A wire feeder hangs from a welding slide by its round neck. This is the rear half of the clamp round that neck. Positions are from the neck's axis.

- Neck: 112 mm diameter, in a groove 28.2 mm high between two shoulders.
- Front half of the clamp: drawn up by two M8 × 35 screws at 78 mm to either side, with their heads in front.
- Behind: a 40 mm steel stud, whose end face is 80 mm from the axis and square to it, is welded on. The feeder tilts up to 45° each way about this stud.
- About 55 kg hangs here, with the feeder, wire and cables.
- The feeder must come off to the front without disturbing the tilt.
- Make 20 a year, for a hot and dusty place.

The stud is welded on, so the half ring is mild steel, S235. At this number it is milled from flat bar, and a jig places the two cross holes.

A thickness of 28 mm fills the neck's 28.2 mm groove. The shoulders carry the weight. The screws stop the feeder from turning, and they hold the front half, which alone keeps the feeder from coming out to the front. So the feeder must be held up before they are taken out.

The ring is 11 mm thick round the neck. Behind, it grows into a pad 60 mm wide with a flat face for the 40 mm stud. That leaves 10 mm each side for the weld; above and below, the stud overhangs by 6 mm. There 540 N at 80 mm is 43 N m, and over 60 × 28² / 6 that is about 5.5 MPa.

The ears are 19.5 mm deep and tapped M8, so the screws come out to the front and the feeder follows, while stud and tilt stay put. The half ring stops 0.5 mm short of the centre line, so that the clamp can close.

The model, in OpenSCAD:

```openscad
// Band. Half a ring round the wire drive's neck; the rear half has a pad for the stud.

$fn = 192;
eps = 0.01;

CLEAR_8 = 9;  // ISO 273, medium

NECK_D = 112;
BAND_D = 134;
BAND_T = 28;
BAND_BACK = 80;
BAND_EAR = 20;
BAND_SCREW_X = 78;

cap = false;

module outline() {
    // Round the inner corners where the ears and the pad meet the ring
    offset(r = -8) offset(delta = 8) {
        circle(d = BAND_D);
        square([2 * BAND_SCREW_X + 20, 2 * BAND_EAR], center = true);
        if (!cap)
            square([60, 2 * BAND_BACK], center = true);
    }
}

module sketch() {
    difference() {
        outline();
        circle(d = NECK_D);
        translate([-BAND_D, 0.5 - BAND_D])
            square([2 * BAND_D, BAND_D]);
    }
}

difference() {
    linear_extrude(height = BAND_T, center = true)
        sketch();
    for (x = [-BAND_SCREW_X, BAND_SCREW_X])
        translate([x, 0, 0])
            rotate([-90, 0, 0])
                cylinder(d = cap ? CLEAR_8 : 8, h = BAND_EAR + eps);
}
```
